A robot's shoulder joint passes up to 120 N m from its reducer to the next link through this part, which also turns the output encoder at the far end; the datum is the reducer's front face. The reducer has a 55 mm register, 1.7 mm deep, six M3 threads on a 67.2 mm circle and, on that circle, a 4 mm dowel standing out 3 mm. A 58 x 1 mm O-ring in the reducer's face seals against this part. The link lies 7.5 mm in front and is held by six M4 screws on a 46 mm circle, which reach 5 mm in, and a 4 mm dowel. Behind the datum, two 12 mm bearings sit in the motor's shaft at 3.8 to 7.8 mm and 58.6 to 62.6 mm, and the encoder's 12 mm ring ends at 65.6 mm. Two 2.2 mm power cores and a 1.4 mm signal pair must pass through the middle, no grease may escape, the outside is limited to 74 mm, and 400 are needed a year.

Flange and tube are one piece, so the encoder sees the link's own angle with no joint between. It is turned from 7075 bar, the long tube steadied by a centre. The strong alloy suits the short threads.

Six M4 screws at about 4 kN each and a friction of 0.15 hold 83 N m at 23 mm radius. The dowel takes the other 37 N m, or 1.6 kN, which is 128 MPa in shear.

A 54.97 mm pilot alone centres the flange. The reducer's dowel lies in a 4.02 mm radial slot, open at the rim, and bears only on its sides. The link's holes are blind, with about 0.8 mm left under them, so grease stays in; the slot and the M3 holes lie outside the reducer's O-ring.

The tube is 11.98 mm outside, to slide through the bearings, and 9 mm inside. Its shoulder stops 0.4 mm short of the front bearing, so tightening the flange can't load the balls. Power and signal part in two bores of 5 and 2.5 mm.

The part in CadQuery (millimetres):

```python
"""Large output flange. z = 0 lies 10.5 behind the reducer's front face, and the link is on +z. Its stem slides through both bearings in the motor shaft, back to the output encoder. Power and bus part only in the flange, and twist together in the stem."""

import math
import cadquery as cq

PITCH = {2: 0.4, 2.5: 0.45, 3: 0.5, 4: 0.7, 5: 0.8, 6: 1, 8: 1, 12: 1.75}    # M8 is a fine thread
CLEAR = {2: 2.4, 2.5: 2.9, 3: 3.4, 4: 4.5, 5: 5.5, 6: 6.6, 12: 13}
FIT = 0.03
EDGE = 0.3
SLIDE = 0.02
SLOT_ROOM = 0.3                                 # between a dowel and the end of its slot
BEARING_WIDTH = 4
PILOT = 1.5
SPACER = 3.7
STAR_T = 1.5                                    # thickness of the brake disc on the motor's shaft
CLUTCH_PLATE, CLUTCH_GROOVE = 0.8, 1.3
ENCODER_HUB = 1.9
STEM_MOUTH = 0.5
STEM_GAP = 0.4                                  # between the stem's shoulder and its front bearing, so that the flange's screws don't press on the balls


class Large:
    """A joint module's sizes, with the stations along its axis that follow from them."""
    rim, ring, pilot = 74, 10.5, 55
    flange, brim, boss, dowel = 7.5, 2.7, 58, 4
    link_screw, link_length, link_circle, link_screws, web = 4, 10, 46, 6, 5
    screw, screws, circle = 3, 6, 67.2
    stack, stem, bore, ways = 20, 12, 9, (5, 2.5)

    clock = 90 / screws                                     # of the first axial screw, between two radial ones
    dowel_angle = 3 * clock                                 # midway between two axial screws
    engaged = link_length - web                             # of link screws and dowels in the output flange
    top, nose = ring + flange, ring - 3.8                   # face of the output flange; front end of the motor shaft
    bearing_z = -ring - 2.2                                 # front face of the motor shaft's front bearing
    wall_z = bearing_z - BEARING_WIDTH
    rotor_z, rotor = wall_z - 2.5, stack - 4
    rear_z = rotor_z - rotor - SPACER                       # front face of the rear housing and of its bearing
    disc_z = rear_z - BEARING_WIDTH - SPACER
    clip_z = disc_z - STAR_T - CLUTCH_PLATE
    tail = clip_z - CLUTCH_GROOVE - ENCODER_HUB
    stem_end = tail - 3
    way_x = (-(ways[1] + 0.8) / 2, (ways[0] + 0.8) / 2)     # the flange's bores for power and bus leave a web of 0.8


def chamfered(points):
    """A polygon's corners; one with a third number is cut off by that much."""
    out = []
    for before, p, after in zip([points[-1], *points], points, [*points[1:], points[0]]):
        for q in (before, after) if len(p) > 2 else (None,):
            t = p[2] / math.dist(p[:2], q[:2]) if q else 0
            out.append((p[0] + t * (q[0] - p[0]), p[1] + t * (q[1] - p[1])) if q else p)
    return out


def turned(profile):
    """A piece that is one revolved section, through (r, z) points."""
    return cq.Workplane("XZ").polyline(chamfered(profile)).close().revolve(360, (0, 0, 0), (0, 1, 0))


def output_profile(m):
    under, pilot, rim, seat, bore = m.ring - PILOT, (m.pilot - FIT) / 2, m.rim / 2 - 0.2, (m.stem - SLIDE) / 2, m.bore / 2
    return [(0, m.top), (m.boss / 2, m.top, EDGE), (m.boss / 2, m.ring + m.brim), (rim, m.ring + m.brim, EDGE), (rim, m.ring, EDGE), (pilot, m.ring), (pilot, under, EDGE),
            (seat + 0.8, under), (seat + 0.8, m.nose + STEM_GAP), (seat, m.nose + STEM_GAP), (seat, m.stem_end, EDGE), (bore + STEM_MOUTH, m.stem_end),
            (bore, m.stem_end + STEM_MOUTH / math.tan(math.radians(30))), (bore, m.ring), (0, m.ring + bore * math.tan(math.radians(20)))]


m = Large
face = cq.Workplane("XY", origin=(0, 0, m.top))
brim = cq.Workplane("XY", origin=(0, 0, m.ring + m.brim))

# Screws to the spline, and the two wire bores, which open into the stem
flange = (
    turned(output_profile(m))
    .copyWorkplane(brim)
    .polarArray(m.circle / 2, m.clock, 360, m.screws)
    .hole(CLEAR[m.screw], m.brim)
)
for x, d in zip(m.way_x, m.ways):
    flange = flange.copyWorkplane(face).pushPoints([(x, 0)]).cskHole(d, d + 0.4, 90, m.flange)

# Screws and dowel to the next link, whose holes are blind so that no grease gets out
run_out = 1.6 * PITCH[m.link_screw]
thread = m.engaged + run_out
depth = thread + run_out
tap, drill = m.link_screw, m.link_screw - PITCH[m.link_screw]
tapped = turned([(0, 0.3), (tap / 2, 0.3), (tap / 2, -thread), (drill / 2, -thread), (drill / 2, -depth), (0, -depth - 0.3 * drill)]).val()
link_screws = face.polarArray(m.link_circle / 2, 180 / m.link_screws, 360, m.link_screws).eachpoint(lambda place: tapped.moved(place), True)

depth = m.engaged + 1                           # a reamed hole is drilled 1 deeper
link_dowel = turned([(0, 0.3), (m.dowel / 2, 0.3), (m.dowel / 2, -depth), (0, -depth - 0.3 * m.dowel)]).translate((m.link_circle / 2, 0, m.top))

# The pilot alone centres the flange: the spline's dowel lies in a radial slot, open to the rim, and bears only on its sides
ring_slot = (
    cq.Workplane("XY", origin=(0, 0, m.ring))
    .center(m.circle / 2 - SLOT_ROOM + m.dowel / 2, 0)
    .slot2D(2 * m.dowel + SLIDE, m.dowel + SLIDE)
    .extrude(m.brim)
    .rotate((0, 0, 0), (0, 0, 1), m.dowel_angle)
)

result = flange.cut(link_screws).cut(link_dowel).cut(ring_slot)
```
